- Job: the thumb pad at the back of a pipette's grip that sheds the tips.
- Datum: plunger axis and lower edge of the handle.
- It is fixed on an upright steel rod, 3 mm across with a 2.4 mm flat end, 16.5 mm behind the axis and ending at height 98.5 mm. A spring 5 mm outside surrounds the rod and pushes up at height 90.5 mm.
- Travel: 10 mm down.
- The grip's head is 24 mm wide at 2.5 mm behind the axis, and from there each flank closes in by 3° toward the back. Behind the axis it is cut down to a slope, from height 89.3 mm at 12.5 mm back to 86 mm at the grip's back, 23.3 mm behind the axis. The grip is hollow and open at the slope, and free round the rod down to height 68.4 mm, where the spring stands. A lever turns above height 101.2 mm.
- The rod is round and can't stop the pad from twisting.
- Thumb force: about 26 N, at worst 60 N.
- 70% ethanol, steam at 121 °C.
- Quantity: 5,000 a year.

The pad has to cover the cut-down back of the grip, move 10 mm and stay straight on a round rod. A hollow cap does all three, moulded in PP, which stands steam and ethanol.

Its walls are about 1.3 mm thick. The inside of its roof is at 99.5 mm and comes down to 89.5 mm, just above the slope. Two wings reach forward past the grip's head with 0.3 to 0.4 mm a side, and these stop it from twisting.

Under the roof hangs a boss, 5.6 mm across, that ends at 90.5 mm as the spring's seat. Pressed, it sinks into the open grip, to 80.5 mm. Its socket is 8 mm deep and 0.06 mm smaller than the rod, for a press fit. The rod's end bears on the socket's floor; with a 2.4 mm flat end, 60 N gives 13 MPa.

Five ribs cross the back. A slide in the mould forms them.

The model, in build123d:

```python
"""Ejector button."""

from functools import cache
from math import radians, tan
from build123d import *

WALL = 1.5
DRAFT = 0.6
TIGHT = 0.06
ON_FLOOR = (Align.CENTER, Align.CENTER, Align.MIN)
GRIP_HALF, FLANK_X, FLANK_ANGLE, HORN_REACH = 12, -15, 3, 26
SEAM_X = -2.5
NOTCH = [(-12.5, 89.3), (-15.5, 88.6), (-19, 87.1), (-25, 85.5)]  # the back is cut down under the ejector button
EJECT_X, EJECT_ROD_D, POST_D = -16.5, 3, 5.6
CAP = [*((h, -25.8 + (h - 84) / 60, 13.9 - (h - 84) / 50) for h in (84, 86.5, 89, 91.5, 94)),  # height, x of the back, half width
       (96.5, -25.2, 13.6), (98.5, -23.9, 13.3), (99.9, -21.6, 12.8), (100.6, -19, 12.1), (100.9, -16.3, 11.3)]
CAP_ROOM = [*((h, -24.5 + (h - 84) / 30, 12.65 - (h - 84) / 30) for h, _, _ in CAP[:5]),
            (96.3, -23.6, 12.2), (98, -22.2, 12.1), (99.1, -19.8, 11.9), (99.5, -17.3, 11.5)]
CAP_EDGE = [(-27, 85.1), (-24, 85.2), (-19, 87.1), (-13, 89.4), (-7, 92.1), (-5.3, 94)]
CAP_RIBS = (86.6, 88.7, 90.8, 92.9, 95)
CAP_RIB_R = 0.75
CAP_BOSS_H = 90.5
CAP_SOCKET = 8


def arch(centre, reach, half, full=0.0, lean=0.0):
    """Half an oval from +Y to -Y that reaches out from centre; full 0 is an ellipse, 1 nearly square."""
    near, wide = 0.63 + 0.37 * full, 0.52 + 0.58 * full
    side = [(0, half), (near, half - lean * near * Vector(reach).length), (1.6 - near / 2, wide * half)]
    return Edge.make_bezier(*(Vector(centre) + Vector(reach) * k + Vector(0, y, 0) for k, y in side + [(k, -y) for k, y in side[::-1]]))


def back_body(rows, horn=HORN_REACH):
    """The grip's back, flat flanks and a rounded front, through rows of height, x of the back and half width."""
    slope, wires = tan(radians(FLANK_ANGLE)), []
    for h, back, half in rows:
        rear = arch((FLANK_X, 0, h), (back - FLANK_X, 0, 0), half - slope * (SEAM_X - FLANK_X), lean=slope)
        front = arch((SEAM_X, 0, h), (horn, 0, 0), half)
        wires.append(Wire([rear, Edge.make_line(rear @ 1, front @ 1), front, Edge.make_line(front @ 0, rear @ 0)]))
    return Solid.make_loft(wires)


def over_cap_edge(lift=0.0):
    """All that lies over the ejector button's lower edge and behind its front edge."""
    (front, low), back = CAP_EDGE[-1], CAP_EDGE[0]
    with BuildPart() as part:
        with BuildSketch(Plane.XZ.shift_origin((-lift, 0, lift))):
            with BuildLine():
                Spline(*CAP_EDGE[:-1])
                TangentArc(CAP_EDGE[-1], CAP_EDGE[-2], tangent=(-0.02, -1))
                Polyline((front, low), (front - 0.6, 120), (-60, 120), (-60, back[1]), back)
            make_face()
        extrude(amount=40, both=True)
    return part.part


@cache
def make_ejector_button():
    with BuildPart() as part:
        add(back_body(CAP))
        for h in CAP_RIBS:
            path = arch((FLANK_X, 0, h), (CAP[2][1] + 0.1 - FLANK_X, 0, 0), CAP[2][2] - 2).trim(0.14, 0.86)
            with BuildSketch(Plane(path @ 0, z_dir=path % 0)):
                Circle(CAP_RIB_R)
            sweep(path=path)
        add(back_body(CAP_ROOM, HORN_REACH - WALL), mode=Mode.SUBTRACT)
        add(over_cap_edge(), mode=Mode.INTERSECT)
        with BuildSketch(Plane.XY.offset(CAP_BOSS_H)):  # the wings pass outside the grip's head
            half = GRIP_HALF + 0.4
            Polygon((NOTCH[0][0] - 0.4, -half + 0.55), (SEAM_X, -half), (SEAM_X, half), (NOTCH[0][0] - 0.4, half - 0.55), align=None)
        extrude(amount=15, taper=DRAFT, mode=Mode.SUBTRACT)
        with Locations((EJECT_X, 0, CAP_BOSS_H)):
            Cone(POST_D / 2, POST_D / 2 + 0.2, CAP_ROOM[-1][0] + 0.3 - CAP_BOSS_H, align=ON_FLOOR)
            Cylinder((EJECT_ROD_D - TIGHT) / 2, CAP_SOCKET, align=ON_FLOOR, mode=Mode.SUBTRACT)
    return part.part


result = make_ejector_button()
```
